- 3,200 a year: the rigid inside of a small barrel roller on a mecanum wheel.
- Datum: the roller's middle, on its axis.
- Tread: polyurethane, 95 Shore A, moulded on. Outside it is Ø20 in the middle and Ø13.4 at the ends, 46 long. It should be as thick as the rest allows.
- Two drawn-cup needle bearings 5 × 9 × 9, from 12.3 to 21.3 mm each side of the middle. The thin cups rely on their seat for roundness and grip.
- A thrust ring with a Ø9 spigot, 1.5 long, goes into each end.
- Load: 554 N across the tread, anywhere along it, and up to 136 N of driving force along the axis, which tries to strip the tread.

With thousands a year and only round surfaces but for a knurl, this is a bar-lathe part. Free-cutting steel 11SMnPb30 machines fast and is stiff enough to keep thin bearing cups round.

One bore of Ø8.98 runs right through. It holds bearings and thrust rings 0.02 mm tight, and a small countersink at each end leads them in.

The outside follows the barrel, to share the space between steel and rubber. The middle 18 mm are Ø14, which leaves up to 3 mm of tread. From there it tapers to Ø10.6, where 0.8 mm of steel and 1.4 mm of tread remain.

Bonding alone should not carry the 136 N along the axis. Two grooves, 2 mm wide and Ø11.5 at the floor, let the polyurethane flow in and lock. They lie just beyond the thick middle, inboard of the bearings' centres, and still leave 1.3 mm of wall.

The grooves don't stop the tread from creeping round the core, and a smooth middle wouldn't either. So the thick middle has a straight knurl of 0.8 mm pitch, 55 notches 0.3 mm deep, which runs out into the grooves. Ø14 is the size over its crests, so the tread loses nothing, and 2.2 mm of wall remain under the notches.

Before the tread is moulded on, the outside is degreased and gets a primer for polyurethane. The bore stays bare, because its 0.02 mm fit has no room for a coat.

The model, in build123d:

```python
"""Roller core."""

from build123d import *

ROLLER_L = 46
CORE_END_D, CORE_NECK, CORE_D, CORE_BELLY, CORE_LEAD = 10.6, 1, 14, 18, 0.3  # under 3 of tread in the middle and 1.5 where the wheel's next roller takes over, 22.4 from the middle
CORE_GROOVE_D, CORE_GROOVE_W, CORE_GROOVE_AT = 11.5, 2, 9.5  # they key the tread against the thrust along the roller
KNURL_NOTCHES, KNURL_DEPTH = 55, 0.3  # 0.8 apart round the belly; they keep the tread from creeping round the core
NEEDLE_D = 9
PRESS = 0.02  # how much smaller than the needle bearings and thrust rings their bore is
DOWN = (Align.CENTER, Align.CENTER, Align.MAX)
SIDES = (1, -1)


def facing(at, out, across=None):
    """A place whose z points along out."""
    return Location(Plane(origin=at, x_dir=across, z_dir=out))


def countersink(d):
    Cone(0, d / 2, d / 2, align=DOWN, mode=Mode.SUBTRACT)


def turned(*points):
    """The half section of a round piece, from (radius, z) corners."""
    return Face(Wire.make_polygon([(r, 0, z) for r, z in points]))


def core_radius(z):
    """On the cone between the belly and the neck."""
    return (CORE_D - (CORE_D - CORE_END_D) * (z - CORE_BELLY / 2) / (ROLLER_L / 2 - CORE_NECK - CORE_BELLY / 2)) / 2


CORE_HALF = [(CORE_END_D / 2, ROLLER_L / 2), (CORE_END_D / 2, ROLLER_L / 2 - CORE_NECK),
             (core_radius(CORE_GROOVE_AT + CORE_GROOVE_W), CORE_GROOVE_AT + CORE_GROOVE_W), (CORE_GROOVE_D / 2, CORE_GROOVE_AT + CORE_GROOVE_W),
             (CORE_GROOVE_D / 2, CORE_GROOVE_AT), (core_radius(CORE_GROOVE_AT), CORE_GROOVE_AT), (CORE_D / 2, CORE_BELLY / 2)]
CORE_OUTLINE = CORE_HALF + [(r, -z) for r, z in CORE_HALF[::-1]]

end, knurl_end = ROLLER_L / 2, CORE_GROOVE_AT + CORE_GROOVE_W / 2  # the knurl runs out into the grooves
with BuildPart() as core:  # its outside is primed before the tread is moulded on
    revolve(turned((0, end), *CORE_OUTLINE, (0, -end)), Axis.Z)
    with Locations(*[facing((0, 0, s * end), (0, 0, s)) for s in SIDES]):
        countersink(NEEDLE_D + 2 * CORE_LEAD)
    Hole((NEEDLE_D - PRESS) / 2)
    with BuildSketch(Plane.XY.offset(-knurl_end)):
        with PolarLocations(CORE_D / 2, KNURL_NOTCHES):
            Polygon((-KNURL_DEPTH, 0), (0, -KNURL_DEPTH), (KNURL_DEPTH, 0), (0, KNURL_DEPTH), align=None)
    extrude(amount=2 * knurl_end, mode=Mode.SUBTRACT)

result = core.part
```
